Sixteen acetal balls of 4 mm carry the thrust between the turning pipe and the fixed nut of a pool cleaner. A cage of two identical rings keeps them apart, and lets the bearing be handled as one unit. Design the ring.

- Ball circle: radius 23.8 mm, even spacing.
- Pipe inside: radius 20.6 mm. Nut sleeve outside: radius 27.2 mm.
- Space between the two races: 4.04 mm. The cage must touch neither.
- The balls carry the 40 N pull; the cage only leads them round, at a few turns a minute.
- No ball may fall out before or after assembly, and the rings stay together for life.
- Wet, chlorinated, without grease.
- Yearly need: 100,000 rings.

Both rings come from one mould if each fits its own twin turned over. So each has eight pegs and eight holes, in turn between the balls. The 2.65 mm pegs are 0.25 mm larger than the 2.4 mm holes, and are welded into them ultrasonically. To be trusted for life, such a weld needs an overlap of 0.25 to 0.4 mm in diameter; pegs of 2.48 mm would give it only 0.08 mm. The last 0.4 mm of each peg's length is reduced to 2.2 mm, as a lead-in to find its hole.

Each ring is 1.3 mm thick, so the pair takes 2.6 mm of the 4.04 mm space, and the balls stand out 0.7 mm on each side. The seats are parts of a sphere of 4.24 mm, centred on the joint. At the outer face they narrow to 3.35 mm, which a 4 mm ball can't pass.

Radii of 20.85 and 26.8 mm clear the pipe and the sleeve. The rings are injection moulded in acetal, which runs wet without grease.

CAD program (FreeCAD, mm):

```python
"""Bearing cage. One of two like rings, face to face: the pegs of each are welded ultrasonically into the holes of the other."""

import math

import FreeCAD as App
import Part
from FreeCAD import Vector

BALLS, BALL_D, BALL_CIRCLE_R = 16, 4, 23.8
CAGE_T, CAGE_PEG_D, CAGE_HOLE_D = 1.3, 2.65, 2.4  # the pegs' overlap melts in the weld
CAGE_TIP_D, CAGE_TIP_L = 2.2, 0.4  # lead-in of the pegs
RACE_R = 26.8
JOURNAL_R = 20.6


def polar_points(count, start_angle=0, z=0):
    angles = [math.radians(start_angle + i * 360 / count) for i in range(count)]
    return [Vector(BALL_CIRCLE_R * math.cos(a), BALL_CIRCLE_R * math.sin(a), z) for a in angles]


cage = Part.makeCylinder(RACE_R, CAGE_T, Vector(0, 0, -CAGE_T))
cage = cage.cut(Part.makeCylinder(JOURNAL_R + 0.25, 3 * CAGE_T, Vector(0, 0, -2 * CAGE_T)))
cage = cage.cut([Part.makeSphere(BALL_D / 2 + 0.12, p) for p in polar_points(BALLS)])

pegs = []
for p in polar_points(BALLS // 2, 180 / BALLS):
    peg = Part.makeCylinder(CAGE_PEG_D / 2, CAGE_T - 0.1 - CAGE_TIP_L, p)
    tip = Part.makeCylinder(CAGE_TIP_D / 2, CAGE_T - 0.1, p)
    pegs.append(peg.fuse(tip).removeSplitter())
cage = cage.fuse(pegs).removeSplitter()

cage = cage.cut([
    Part.makeCylinder(CAGE_HOLE_D / 2, 4 * CAGE_T, p)
    for p in polar_points(BALLS // 2, -180 / BALLS, -2 * CAGE_T)
])

result = cage
Part.show(result)
```
